The drone's hub has two flat plates, 40 mm apart, with six arm sockets between them. I need the piece that ties the plates together between two neighbouring sockets, so that they can't slide over each other when an arm bends.

Measure from the hub's axis along the line midway between the sockets. M3 screws come through both plates 171 mm out, at 23 and 69 mm each side of that line, and must find threads in your piece. The lower plate ends 179.5 mm out, the upper one further. The sockets leave 153 mm between them at 166 mm out. An arm brings 65 N m in a hard landing, which pushes the plates past each other with about 1.5 kN. One of your pieces stands on each side of the arm, at 60° to it, so each takes up to about 1.5 kN along its length. It sits inside the weather cover. We need 1,200 a year.

A channel does this with one piece: its back carries the shear and its two flanges meet the plates. Along a back 150 mm long and 1.2 mm thick, 1.5 kN is under 9 MPa, so strength doesn't set the gauge. I choose 1.2 mm 5052-H32, laser cut and bent, because it takes an inside radius of 1.2 mm without cracking.

The back stands 179 mm out, just inside the lower plate's edge, and the flanges point inward. They are 13 mm wide. The screw line then lies 8 mm from the back, which leaves a 6.3 mm clinch nut clear of both the bend and the free edge. The thin sheet can't hold a useful thread itself, so each flange has four 4.2 mm holes for those nuts.

At 150 mm long it stops short of the sockets at both ends. It is symmetrical, so it can't be fitted upside down.

CAD program (CadQuery, mm):

```python
"""Side web."""

import cadquery as cq

DECK_GAP = 40
WEB_T, WEB_BEND, WEB_FLANGE, WEB_HOLE, WEB_NUT = 1.2, 1.2, 13, 8, (4.2, 0.9, 6.3, 1.5)  # WEB_HOLE is measured from the web's back; the clinch nuts' shank and body
SIDE_WEB_L = 150
SIDE_WEB_SCREWS = (-69, -23, 23, 69)
BASE = (True, True, False)
SIDE_ROWS = [SIDE_WEB_SCREWS] * 2


def channel(length, rows):
    """A web along x, with its back on z = 0 and y up; a row of clinch nuts is pressed into each flange."""
    inside = (
        cq.Workplane("XY", origin=(0, 0, WEB_T))
        .box(length, DECK_GAP - 2 * WEB_T, WEB_FLANGE, centered=BASE)
        .edges("|X and <Z")
        .fillet(WEB_BEND)
    )
    web = (
        cq.Workplane("XY")
        .box(length, DECK_GAP, WEB_FLANGE, centered=BASE)
        .edges("|X and <Z")
        .fillet(WEB_BEND + WEB_T)
        .cut(inside)
    )
    for row, way in zip(rows, (1, -1)):
        holes = (
            cq.Workplane("XZ")
            .pushPoints([(x, WEB_HOLE) for x in row])
            .circle(WEB_NUT[0] / 2)
            .extrude(way * DECK_GAP)
        )
        web = web.cut(holes)
    return web


result = channel(SIDE_WEB_L, SIDE_ROWS)
```
